Each sloping end of a small robot vehicle carries three 16 mm devices in a row: an emergency stop, push button or sockets. Design the plate that holds them. It lies on a painted steel wall over a slot 250 x 28 mm. With the slot's centre as datum, the wall has four M3 threads at (±140, ±10), and the devices sit at x = -100, 0 and 100. Their collars are 20 mm across and their nuts 19 mm across flats, tightened from behind. The flat part of the slope is 59 mm high. People strike the stop button with the hand and brush against the edges. With two on every vehicle, we make 60 a year.

Hands touch this plate and hit it, so it should not chip or rust. It is laser-cut from 1.5 mm stainless 304, and face and edges are brushed, which needs no paint.

At 300 x 50 mm it covers the slot by 25 mm at each end and 11 mm above and below. A blow on the stop button therefore goes into the wall all round the slot, and the thin sheet spans only 28 mm. The height leaves a few millimetres of flat slope on both sides.

Three holes of 16.3 mm take the devices. They lie on the centreline, where the nuts, 22 mm over their corners, turn freely in the slot. Four 3.4 mm holes match the wall's threads, and the corners are rounded to 5 mm.

The model, in CadQuery:

```python
"""End panel."""

import cadquery as cq

PANEL_L, PANEL_W, PANEL_T, PANEL_SCREWS = 300, 50, 1.5, (280, 20)
PANEL_DEVICES, DEVICE_D = (-100, 0, 100), 16  # buttons and sockets along an end panel, their thread
CLEAR = {3: 3.4, 4: 4.5, 5: 5.5, 6: 6.6, 8: 9, 10: 11}

result = (
    cq.Workplane("XY")
    .box(PANEL_L, PANEL_W, PANEL_T, centered=(True, True, False))
    .edges("|Z")
    .fillet(5)
    .faces(">Z")
    .workplane(origin=(0, 0, PANEL_T))
    .rarray(*PANEL_SCREWS, 2, 2)
    .hole(CLEAR[3])
    .faces(">Z")
    .workplane(origin=(0, 0, PANEL_T))
    .pushPoints([(x, 0) for x in PANEL_DEVICES])
    .hole(DEVICE_D + 0.3)
)
```
